A lifting head hangs on one piston rod and mustn't turn. A second rod, 20 mm, ground and hard-chromed, rises from the head 97 mm from the first. It slides through a 10 mm steel plate on the carriage. Design what guides it there.

The plate has a reamed 25 mm hole. Above it, a collar on the rod comes down to 92 mm from the plate's top. Below, the head rises to 102 mm from the underside. The piston rod's cylinder leaves 42 mm of radius around the hole.

The stroke is 377 mm, three full cycles a minute. The piston rod does the guiding, and yours must not fight it. If the head catches on one side, the rod presses sideways with 900 N. We need 20 a year.

"Must not fight it" sets the fit. Two close guides 97 mm apart would bind with any error in parallelism, so this one runs loose. The bore is turned to 20.4 mm, and pressing in leaves about 0.3 mm of play. A point on the head 250 mm from the piston rod can then swing by about 0.4 mm either way.

I turn it from phosphor bronze, which runs well on hard chrome. It is 45 mm long, more than twice the rod's diameter. A sideways 900 N over 20 × 45 mm is 1 MPa.

The lower 20 mm is 25.06 mm across, a press fit in the reamed hole, and comes out 10 mm below the plate. Above, a 34 mm shoulder sits on the plate, so the rod can't drag the bush down through it. Both mouths of the bore have a 0.5 mm chamfer for the rod.

The model, in CadQuery:

```python
"""Guide bush. Z is up from its lower end; the plate's top lies at Z = 20."""

import cadquery as cq

LEAD_IN = 0.5
edge = 0.5  # chamfer of the outer corners
outside = [(25.06, 20), (34, 45)]  # steps: diameter, z at its end
bore = 20.4  # it only keeps the head from turning, so it runs with 0.3 of play

(shank_d, shank_end), (head_d, length) = outside

shank = (
    cq.Workplane("XY")
    .circle(shank_d / 2)
    .extrude(shank_end)
    .faces("<Z")
    .edges()
    .chamfer(edge)
)
head = (
    cq.Workplane("XY", origin=(0, 0, shank_end))
    .circle(head_d / 2)
    .extrude(length - shank_end)
    .edges("%CIRCLE")
    .chamfer(edge)
)

result = (
    shank.union(head)
    .faces(">Z")
    .workplane()
    .hole(bore)
    .edges("%CIRCLE")
    .edges(cq.selectors.RadiusNthSelector(0))
    .chamfer(LEAD_IN)
)
```
